- Hollow journal on one side of a robot's tilting wrist. A drive shaft runs through it at up to 3,000 rpm.
- Distances in mm along the tilt axis from the wrist's centre.
- Wrist body: 56 bore, face at 40, six M4 on a 66 circle.
- Outer support: ball bearing 40 × 52 × 7, from 56 to 63.
- Drive shaft: 10 diameter, in two bearings 10 × 26 × 8, at 32–40 and 55–63, which slide in with about 0.01 of play. A 10 × 22 × 7 lip seal lies between them.
- Everything inside the wrist body is full of grease, which must not escape.
- The surrounding forearm has an 80 bore.
- Load: its share of 15 kg, plus accelerations. It warms in use.
- 400 a year.

One turned piece carries the support bearing outside and both shaft bearings inside, so they share an axis.

I choose C45 steel. An aluminium bore of 26 mm would grow about 0.011 mm more than the bearing in it over 40 °C, and so double its play.

A 56 mm spigot centres the piece in the wrist body, with an O-ring in its groove to hold the grease. The flange, 76 mm across and 8 mm thick, takes six M4 screws and passes the forearm's 80 mm bore with 2 mm to spare. The lip seal is let into this flange, against a 3 mm land.

Outside, a 44 mm neck forms the shoulder for the support bearing. The journal is ground 0.01 mm over 40 mm, so the turning inner ring is tight. Between journal and inner bearing 7 mm of wall remain. Both inner seats are bored to 26.01 mm, from either end.

CAD program (build123d, mm):

```python
"""Trunnion."""

import math
from collections import namedtuple
from build123d import *

DRAFT, STOCK, LEAD = 1.5, 3, 0.5  # draft and machining stock of castings; lead-in of seats
FIT = 0.03
GRIP = 0.01  # the turning ring of a bearing is so tight on its seat, and a ring that slides in iron or steel has as much play
Thread = namedtuple("Thread", "pitch drill clear head key spot")  # ISO 4762 screws, class 12.9, fitted with thread locker, and their holes
METRIC = {3: Thread(0.5, 2.5, 3.4, 5.5, 2.5, 6.5), 4: Thread(0.7, 3.3, 4.5, 7, 3, 8), 5: Thread(0.8, 4.2, 5.5, 8.5, 4, 10), 6: Thread(1, 5, 6.6, 10, 5, 11),
          8: Thread(1.25, 6.8, 9, 13, 6, 15), 10: Thread(1.5, 8.5, 11, 16, 8, 18), 16: Thread(2, 14, 18, 24, 14, 32)}
BODY_HALF = 56
WRIST_R = 38
WRIST_FAR = 40
WRIST_BORE = 56
TRUNNION_PCD = 66
TRUNNION_END = 63
J5_BEARING = (40, 52, 7)
CROSS_BEARING = (10, 26, 8)
CORD, RING_DEPTH = 2, 1.6  # O-rings are squeezed by a fifth
CROSS_SEAL = (10, 22, 7)
SIDES = {"+X": Vector(1, 0, 0), "-X": Vector(-1, 0, 0), "+Y": Vector(0, 1, 0), "-Y": Vector(0, -1, 0), "+Z": Vector(0, 0, 1), "-Z": Vector(0, 0, -1)}
Flat = namedtuple("Flat", "name side level at size stock", defaults=[STOCK])  # an open face
Pocket = namedtuple("Pocket", "name side level at size r depth band turn", defaults=[0, 0])  # band: the stock round a cored window; turn: degrees about its middle
Seat = namedtuple("Seat", "name side level at d depth cored fit", defaults=[0, False])  # a bore; a fit has a lead-in
Holes = namedtuple("Holes", "name side level places d depth kind pitch", defaults=["drill", 0])  # drill, spot, ream or tap
BackFace = namedtuple("BackFace", "name side level at inner outer width")  # the far face of a flange, or of a bore if inner is 0
Slanted = namedtuple("Slanted", "frame holes")  # holes in a face that is square to no axis


def point(side, level, at=(0, 0)):
    u, v = at
    return Vector({"X": (level, u, v), "Y": (u, level, v), "Z": (u, v, level)}[side[1]])


def on(side, level, at=(0, 0)):
    """The place on a face, with z pointing out of it."""
    return Plane(point(side, level, at), x_dir=(0, 1, 0) if side[1] == "X" else (1, 0, 0), z_dir=SIDES[side]).location


def polar(r, angle, at=(0, 0)):
    return at[0] + r * math.cos(math.radians(angle)), at[1] + r * math.sin(math.radians(angle))


def ring(pcd, n, at=(0, 0), start=None):
    """A bolt circle; an even one straddles its first axis."""
    start = (0 if n % 2 else 180 / n) if start is None else start
    return [polar(pcd / 2, start + 360 * k / n, at) for k in range(n)]


def corners(size, at=(0, 0)):
    return [(at[0] + a * size[0] / 2, at[1] + b * size[1] / 2) for a, b in ((-1, -1), (1, -1), (1, 1), (-1, 1))]


def tap_drill(holes):
    coarse = METRIC.get(holes.d)
    return coarse.drill if coarse and coarse.pitch == holes.pitch else holes.d - holes.pitch


def ream_drill(holes):
    return round(holes.d - 0.2, 1)


def outline(points):
    """A face through (u, v), or (u, v, corner radius)."""
    with BuildSketch() as sketch:
        flat = [p[:2] for p in points]
        turning = sum(a[0] * b[1] - a[1] * b[0] for a, b in zip(flat, flat[1:] + flat[:1]))
        Polygon(*(flat if turning > 0 else flat[::-1]), align=None)
        for u, v, r in (p for p in points if len(p) == 3):
            fillet(sketch.vertices().sort_by_distance((u, v, 0))[0], r)
    return sketch.sketch


def rounded(size, r, at=(0, 0)):
    if 2 * r == size[1]:
        with BuildSketch() as slot, Locations(at):
            SlotOverall(*size)
        return slot.sketch
    return outline([(*p, r) for p in corners(size, at)])


def turned(profile):
    """A body of revolution about z through (diameter, z), or (diameter, z, corner radius)."""
    with BuildPart() as body:
        revolve(Plane.XZ * outline([(p[0] / 2, *p[1:]) for p in profile]), Axis.Z)
    return body.part


def drawn(face, axis, start, end, draft=DRAFT, edge=0):
    """An outline drawn along an axis with draft, its far edge rounded."""
    plane = {"X": Plane.YZ.offset(start), "Y": Plane.XZ.offset(-start), "Z": Plane.XY.offset(start)}[axis]
    way = SIDES[("+" if end > start else "-") + axis]
    with BuildPart() as body:
        extrude(plane * face, abs(end - start), dir=way)
        if draft:
            add(body.solid().draft(body.faces().sort_by(Axis((0, 0, 0), way))[1:-1], Plane(plane.origin, z_dir=way), draft), mode=Mode.REPLACE)
        if edge:
            fillet(body.faces().sort_by(Axis((0, 0, 0), way))[-1].edges(), edge)
    return body.part


def cutter(cut):
    """What one machined feature takes away."""
    if isinstance(cut, (Flat, Pocket)):
        out = 1 if cut.side[0] == "+" else -1
        if isinstance(cut, Flat):
            return [drawn(outline(corners(cut.size, cut.at)), cut.side[1], cut.level, cut.level + out * (cut.stock + 1), 0)]
        return [drawn(Pos(*cut.at) * Rot(0, 0, cut.turn) * rounded(cut.size, cut.r), cut.side[1], cut.level, cut.level - out * cut.depth, 0)]
    if isinstance(cut, Slanted):
        return [cut.frame * hole for hole in cutter(cut.holes)]
    if isinstance(cut, BackFace):
        return [on(cut.side, cut.level, cut.at) * turned([(cut.inner, 0), (cut.outer, 0), (cut.outer, -cut.width), (cut.inner, -cut.width)])]
    if isinstance(cut, Seat):
        mouth = [(cut.d + 2 * LEAD, 0), (cut.d, -LEAD)] if cut.fit else [(cut.d, 0)]
        return [on(cut.side, cut.level, cut.at) * turned([(0, 0), *mouth, (cut.d, -cut.depth), (0, -cut.depth)])]
    floor = [(0, -cut.depth)]
    if cut.kind in ("tap", "ream"):
        pilot, deep = (tap_drill(cut), cut.depth + 2 * cut.pitch) if cut.kind == "tap" else (ream_drill(cut), cut.depth + 1)
        floor = [(pilot, -cut.depth), (pilot, -deep), (0, -deep - pilot / 2 * math.tan(math.radians(20)))]
    hole = turned([(0, 0), (cut.d, 0), (cut.d, -cut.depth), *floor])
    return [on(cut.side, cut.level, at) * hole for at in cut.places]


def machine(cuts):
    """Takes the features from the part that is being built, one after another."""
    for cut in cuts:
        add(cutter(cut), mode=Mode.SUBTRACT)


Round = namedtuple("Round", "outside inside")


def contour(steps, inside=False):
    """The profile along the steps, with every standing edge chamfered. A fourth number ends a step on another diameter."""
    out, sign = [], -1 if inside else 1
    for k, (d, z0, z1, *cone) in enumerate(steps):
        before = out[-1][0] if out else -sign * math.inf
        after = steps[k + 1][0] if k + 1 < len(steps) else -sign * math.inf
        if cone or not d:
            out += [(d, z0), (cone[0] if cone else d, z1)]
            continue
        edge = d - sign * 2 * LEAD
        out += [(edge, z0), (d, z0 + LEAD)] if sign * (d - before) > 1 else [(d, z0)]
        out += [(d, z1 - LEAD), (edge, z1)] if sign * (d - after) > 1 else [(d, z1)]
    return [p for k, p in enumerate(out) if not k or p != out[k - 1]]


def blank(shape):
    inside = shape.inside or [(0, shape.outside[0][1], shape.outside[-1][2])]
    profile = contour(shape.outside) + contour(inside, True)[::-1]
    return turned(profile)


def ring_groove(d, z, width):
    return turned([(d, z), (d + 2 * CORD, z), (d + 2 * CORD, z + width), (d, z + width)])


TRUNNION_START, TRUNNION_SEAT = WRIST_FAR - CROSS_BEARING[2], WRIST_FAR + 8
TRUNNION = Round([(WRIST_BORE - FIT, TRUNNION_START, WRIST_FAR), (2 * WRIST_R, WRIST_FAR, TRUNNION_SEAT), (44, TRUNNION_SEAT, BODY_HALF), (J5_BEARING[0] + GRIP, BODY_HALF, TRUNNION_END)],
                 [(CROSS_BEARING[1] + GRIP, TRUNNION_START, WRIST_FAR), (CROSS_SEAL[1], WRIST_FAR, TRUNNION_SEAT), (18, TRUNNION_SEAT, TRUNNION_SEAT + 3),
                  (22, TRUNNION_SEAT + 3, TRUNNION_END - CROSS_BEARING[2]), (CROSS_BEARING[1] + GRIP, TRUNNION_END - CROSS_BEARING[2], TRUNNION_END)])
TRUNNION_GROOVE = (WRIST_BORE - 2 * RING_DEPTH, TRUNNION_START + 2, 3)
TRUNNION_CUTS = [Holes("Screw holes", "+Z", TRUNNION_SEAT, ring(TRUNNION_PCD, 6), METRIC[4].clear, 8.5)]

with BuildPart() as trunnion:
    add(blank(TRUNNION))
    add(ring_groove(*TRUNNION_GROOVE), mode=Mode.SUBTRACT)
    machine(TRUNNION_CUTS)

result = trunnion.part
```
